Owners of a robotic mower set the height of cut by hand with this control, under a lid on top. Datum: the console's flat top, upward positive, mm.

- A plastic shaft comes up through the console to +9.5. From +1 it is a square of 9.5 across flats, its corners rounded to 12, with a hole for a 3.9 screw in its end.
- Five settings, 75° apart, over 300°. A scale is marked on the console, so the setting must be readable.
- A 4 mm steel ball, 19.5 from the shaft's axis, pushes up out of the console with about 7 N. It must hold each setting against 60 N mm.
- The closed lid leaves 16 above the console; keep within 40 of the axis.
- A strong hand may twist with 2 N m against the end stops.
- Wet fingers, some sun. 20,000 a year.

A wet hand needs something to hold, and the eye needs a pointer; one grip bar does both. It is 17 mm wide and 42 mm long, narrows to 5 mm at the front, and stands on a disc of 46 mm. Its top is at 14.5 mm, under the lid.

Five conical seats in the underside, 75° apart at a radius of 19.5 mm, take the ball. Their 45° walls turn 7 N into 7 × 19.5 = 136 N mm, twice what is asked.

The square socket grips about 8 mm of the shaft. At 2 N m the pressure peaks near 14 MPa at the corners, which ASA stands. A 2 mm floor over the shaft's end takes the screw, whose head comes about level with the bar's top.

Two hollows from above keep the thick bar from sinking as it cools. ASA is moulded in its final colour and keeps it outdoors.

CAD program (CadQuery, mm):

```python
"""Height knob. Origin: the middle of its underside."""

import math
import cadquery as cq

CUT_Z = 50  # height of cut as drawn
CUT_LOW, CUT_HIGH = 20, 60
DRAFT_ANGLE = 0.75
DRAFT = math.tan(math.radians(DRAFT_ANGLE))
CLEAR = 4.4
KNOB_D, KNOB_Z, KNOB_H = 46, 190.1, 14.4
DETENT_R = 19.5
DETENT_SEAT = (2.1, 2.1)
CUT_STEP = 10
LEAD = 48
SCREW_Z = (124.4, 199.5)
JOURNAL_D = 12
JOURNAL_FLATS = 9.5
KNOB_TURNS = [(CUT_Z - height) * 360 / LEAD for height in range(CUT_LOW, CUT_HIGH + 1, CUT_STEP)]


def grip_outline(inset, z):
    """The grip bar's outline at z, with its sides moved in by inset."""
    lean = math.atan2(8.5 - 2.5, 22 - 8)
    side = 8.5 - inset
    shoulder = 8 - inset * math.tan(lean / 2)
    tip = 2.5 - inset * math.tan(math.pi / 4 - lean / 2)
    front, back = 22 - inset, -20 + inset
    corners = [(side, back), (side, shoulder), (tip, front), (-tip, front), (-side, shoulder), (-side, back)]
    return (
        cq.Sketch()
        .polygon(corners + corners[:1])
        .vertices(">>Y[1]").fillet(20 - inset).reset()
        .vertices(">Y").fillet(1.5 - inset).reset()
        .vertices("<Y").fillet(4 - inset).reset()
        .moved(cq.Location((0, 0, z)))
    )


def knob_body():
    """A low disc with a grip bar, whose front end is the pointer."""
    disc = cq.Workplane(obj=cq.Solid.makeCone(KNOB_D / 2, KNOB_D / 2 - DRAFT * 3.4, 3.4))
    grip = cq.Workplane("XY").placeSketch(grip_outline(0, 1), grip_outline(0.5, KNOB_H)).loft(ruled=True)
    return disc.union(grip)


def squared(d, flats, height):
    """A round with four flats, its corners on the axes."""
    peg = cq.Workplane(obj=cq.Solid.makeCone(d / 2, d / 2 - DRAFT * height, height))
    return peg.intersect(cq.Workplane("XY").polygon(4, flats * math.sqrt(2)).extrude(height, taper=DRAFT_ANGLE))


def detent_seats():
    """One for each height of cut."""
    turns = [math.radians(-90 - turn) for turn in KNOB_TURNS]
    return [(DETENT_R * math.cos(t), DETENT_R * math.sin(t)) for t in turns]


socket = SCREW_Z[1] - KNOB_Z
seat_r = (JOURNAL_D + 0.3) / 2

# seat with its lead-in, screw hole and room for the screw's head
screw_hole = (
    cq.Workplane("XZ")
    .polyline([
        (0, 0),
        (seat_r + 0.4, 0),
        (seat_r, 0.4),
        (seat_r, 1.3),
        (CLEAR / 2, 1.3),
        (CLEAR / 2, socket + 2),
        (8.4 / 2, socket + 2),
        (8.4 / 2 + DRAFT * (KNOB_H - socket - 1), KNOB_H + 1),
        (0, KNOB_H + 1),
    ])
    .close()
    .revolve(360, (0, 0, 0), (0, 1, 0))
)

# pockets in the grip, narrowing toward their floors
pocket_depth = KNOB_H + 1 - 3.4
pocket_taper = math.degrees(math.atan(0.3 / pocket_depth))
back_pocket = (
    cq.Workplane("XY", origin=(0, -12.9, KNOB_H + 1))
    .placeSketch(cq.Sketch().rect(11.2, 8.6).vertices().fillet(1.5).reset())
    .extrude(-pocket_depth, taper=pocket_taper)
)
front_pocket = (
    cq.Workplane("XY", origin=(0, 0, KNOB_H + 1))
    .polyline([(4.6, 8.6), (1, 17.5), (-1, 17.5), (-4.6, 8.6)])
    .close()
    .extrude(-pocket_depth, taper=pocket_taper)
)

detent = cq.Solid.makeCone(DETENT_SEAT[0], 0, DETENT_SEAT[1])
detents = cq.Workplane("XY").pushPoints(detent_seats()).eachpoint(lambda loc: detent.moved(loc), True)

knob = (
    knob_body()
    .cut(squared(JOURNAL_D + 0.2, JOURNAL_FLATS + 0.2, socket))
    .cut(screw_hole)
    .cut(back_pocket)
    .cut(front_pocket)
    .cut(detents)
)

result = knob
```
